A window cleaning robot's hollow handle needs a top that closes it, guides the power button and carries the button's circuit board. Taking mm from the robot's centre, y up and z out from the glass, the shell below ends at z = 99.3, 47.4 wide outside and 42.6 inside, with round ends about y = 21 and -77.7, has 2.5 holes in seats at z = 97 at y = 37, -30 and -80, and ribs up to z = 101 within 14 of the middle; the button at (0, 21) is 17.5 across with its top at z = 104.7 and a 20.5 flange that stops upward at z = 101.9, while the 35 x 27 board has its top at z = 95.2 and 2.5 holes at (±13.5, 17). A finger presses the switch with 3.5 N, a palm must not, hands are wet, and 50,000 are needed a year.

Pressing the button pushes the board away from the cap, so the board hangs on two bosses with pilots for 2.2 mm screws, one each side of the switch. Three more bosses meet the shell's seats at z = 97 and take its screws from below, which keeps the visible face free of screw holes.

It is an ABS moulding with a 2 mm top. The crown along the grip is at z = 104.8, 0.1 mm above the button, so a palm laid along the grip rests on the cap first. At the rounded end the cap falls to about 104.5 beside the button, so whether a soft palm can work the switch there is to be tested. The button's hole is 18 mm, 0.25 mm clear all round, with a chamfered mouth for the fingertip. A collar behind it ends at z = 101.9 and stops the flange. It does not seal: water from wet hands passes the 0.25 mm gap, and the flange leaves the collar at every press, so the board behind can get wet. The board's designer is therefore asked for a sealed switch of the same size, force and travel, 0.5 mm to close and 1.3 mm in all, as the button sinks 0.9 mm before the board stops it; also for about 0.05 mm of acrylic lacquer over the bare metal on both faces, and silicone grease in the plug. The lacquer stays off the spots where the cap's bosses and the button meet the board, so the cap's heights suit the board with all three.

A tongue reaches 1.5 mm into the shell with 0.15 mm of play a side and lines up the seam. The top is gently arched and bevelled at the edge; inside, the arch clears the shell's ribs.

The model, in FreeCAD:

```python
"""Handle cap."""

import math
import FreeCAD as App
import Part
from FreeCAD import Vector

LEAST_DRAFT = 0.6
SMALL_BOSS_D = 4.8
SMALL_PILOT_D = 1.75
GRIP_R, GRIP_TOP_Y, GRIP_END_Y = 23.7, 21, -77.7
GRIP_SEAM_Z = 99.3
GRIP_WALL = 2.4
GRIP_CAP_T = 2
GRIP_EDGE_Z, GRIP_FACE_R, GRIP_FACE_Z, GRIP_CROWN_Z = 101.3, 21.2, 103.4, 104.8
GRIP_SCREWS = [(0, 37), (0, -30), (0, -80)]
GRIP_BOSS_Z = 97
BUTTON_D = 17.5
BUTTON_SEAT_Z = 101.9
BUTTON_CHAMFER = 1
KEY_BOARD_Z = 94
KEY_BOARD_T = 1.2
KEY_SCREWS = [(-13.5, -4), (13.5, -4)]


def slope(degrees):
    return math.tan(math.radians(degrees))


def posts(spots, root, tip, diameter, draft=LEAST_DRAFT):
    """Drafted bosses or cored pockets along z, of this diameter at the tip."""
    height = abs(tip - root)
    root_r = diameter / 2 + height * slope(draft)
    return [Part.makeCone(root_r, diameter / 2, height, Vector(x, y, root), Vector(0, 0, tip - root))
            for x, y in spots]


def holes(spots, z0, z1, diameter):
    return [Part.makeCylinder(diameter / 2, z1 - z0, Vector(x, y, z0)) for x, y in spots]


def lead_ins(spots, mouth, inward, diameter, size=0.4):
    """Chamfers at the mouths of holes that run toward +z (1) or -z (-1)."""
    return posts(spots, mouth, mouth + math.copysign(size + 0.2, inward), diameter - 0.4, 45)


def pilots(spots, mouth, floor, diameter):
    """Drafted holes for thread-forming screws, of this diameter at the mouth."""
    cores = posts(spots, mouth, floor, diameter - 2 * abs(floor - mouth) * slope(LEAST_DRAFT))
    return cores + lead_ins(spots, mouth, floor - mouth, diameter, 0.3)


tongue, inner = GRIP_R - GRIP_WALL - 0.15, GRIP_R - GRIP_WALL - 1.3
right = [Vector(x, 0, z) for x, z in [
    (GRIP_FACE_R, GRIP_FACE_Z), (GRIP_R - 0.05, GRIP_EDGE_Z), (GRIP_R, GRIP_SEAM_Z), (tongue, GRIP_SEAM_Z), (tongue - 0.05, GRIP_SEAM_Z - 1.5),
    (inner + 0.05, GRIP_SEAM_Z - 1.5), (inner, GRIP_FACE_Z - 1.9)]]
left = [Vector(-p.x, 0, p.z) for p in reversed(right)]
crown = Part.Arc(left[-1], Vector(0, 0, GRIP_CROWN_Z), right[0]).toShape()
ceiling = Part.Arc(right[-1], Vector(0, 0, GRIP_CROWN_Z - GRIP_CAP_T), left[0]).toShape()
section = Part.Face(Part.Wire([crown] + Part.makePolygon(right).Edges + [ceiling] + Part.makePolygon(left).Edges))
half = section.common(Part.makeBox(GRIP_R + 1, 2, 20, Vector(0, -1, 90))).Faces[0]

button, key_screws = [(0, GRIP_TOP_Y)], [(x, GRIP_TOP_Y + y) for x, y in KEY_SCREWS]

# Straight middle with a half-round end at each side
top, end = Vector(0, GRIP_TOP_Y, 0), Vector(0, GRIP_END_Y, 0)
cap = section.translated(end).extrude(top - end)
cap = cap.multiFuse([
    half.translated(top).revolve(top, Vector(0, 0, 1), 180),
    half.translated(end).revolve(end, Vector(0, 0, -1), 180),
]).removeSplitter()

cap = cap.multiFuse(
    posts(button, GRIP_FACE_Z, BUTTON_SEAT_Z, BUTTON_D + 4)
    + posts(GRIP_SCREWS, GRIP_FACE_Z - 0.2, GRIP_BOSS_Z, SMALL_BOSS_D)
    + posts(key_screws, GRIP_FACE_Z - 0.2, KEY_BOARD_Z + KEY_BOARD_T, SMALL_BOSS_D)
).removeSplitter()

for tool in (
    holes(button, BUTTON_SEAT_Z - 1, GRIP_CROWN_Z + 1, BUTTON_D + 0.5)
    + lead_ins(button, GRIP_CROWN_Z + 0.1, -1, BUTTON_D + 0.5, BUTTON_CHAMFER + 0.1)
    + pilots(GRIP_SCREWS, GRIP_BOSS_Z, GRIP_FACE_Z - 0.5, SMALL_PILOT_D)
    + pilots(key_screws, KEY_BOARD_Z + KEY_BOARD_T, GRIP_EDGE_Z, SMALL_PILOT_D)
):
    cap = cap.cut(tool)

result = cap
Part.show(result)
```
